Between a door lever's neck and the round cover on the door there is an open annulus. We want a mirror-bright ring to fill it, 200,000 a year, for indoor use.

All heights are from the door face. The ring stands on a land of the base at 10.4 mm, Ø29.8 outside. The base's hub, Ø20.2, rises through it to 13 mm, and a bush flange of the same diameter lies on top. The cover's opening is Ø33.6 and its lip, with its underside at 11.5 mm, is there to clamp the ring.

When the cover is off, the ring stays captive on the lever, and it must get out of the way of five screw heads, up to Ø7.5, at r 19. It can slide up over the lever's Ø19.4 collar to a Ø15.6 waist. There is no load beyond the clamping and a fingertip.

The ring has to do two jobs: look like a flat bright face, and step aside for the screwdriver. Its bore is 20.6 mm, which passes the flange and the collar. At the waist it can then shift (20.6 - 15.6)/2 = 2.5 mm. The foot is 34.6 mm across, so its edge moves in to r 14.8, and the screw heads start at r 15.25.

The same foot is what the cover's lip holds. It is 1.1 mm thick, from 10.4 to 11.5 mm, and stands out nearly 0.5 mm under the lip. Above it the ring is 33 mm across, leaving a fine 0.3 mm gap to the cover, and its face lies at 13 mm.

Die-cast zinc, 1.1 mm thick at the face and 2.3 mm at the skirt, buffs and plates well; copper, bright nickel and chrome give the mirror. The 28.4 mm skirt is drafted so that it leaves the die.

CAD program (FreeCAD, mm):

```python
"""Centre ring."""

from math import radians, tan
import FreeCAD as App
import Part
from FreeCAD import Vector

DRAFT = 1.5
COVER_H = 13
TURRET_Z = 10.4
RING_D, RING_BORE, RING_WALL, SKIRT_D = 33, 20.6, 1.1, 28.4
RING_FOOT_D = 34.6  # clamped on the turret by the cover; slid up to the waist and aside, the ring bares each screw's head


def lean(depth):
    """How far a drafted wall leans over this depth."""
    return depth * tan(radians(DRAFT))


outer, inner, foot, under = RING_D / 2, SKIRT_D / 2, TURRET_Z + RING_WALL, COVER_H - RING_WALL
corner = inner - lean(under - TURRET_Z)
points = [
    (inner, TURRET_Z), (RING_FOOT_D / 2, TURRET_Z), (RING_FOOT_D / 2, foot), (outer + lean(COVER_H - foot), foot), (outer, COVER_H),
    (RING_BORE / 2, COVER_H), (RING_BORE / 2, under), (corner, under),
]
profile = Part.makePolygon([Vector(x, 0, z) for x, z in points + points[:1]])
ring = Part.Face(profile).revolve(Vector(0, 0, 0), Vector(0, 0, 1), 360)

skirt_corner = [e for e in ring.Edges if isinstance(e.Curve, Part.Circle) and abs(e.Curve.Radius - corner) < 1e-4]  # the skirt's inner corner
ring = ring.makeFillet(0.5, skirt_corner)
top_edges = [e for e in ring.Edges if abs(e.CenterOfMass.z - COVER_H) < 1e-4]
result = ring.makeFillet(0.2, top_edges)
Part.show(result)
```
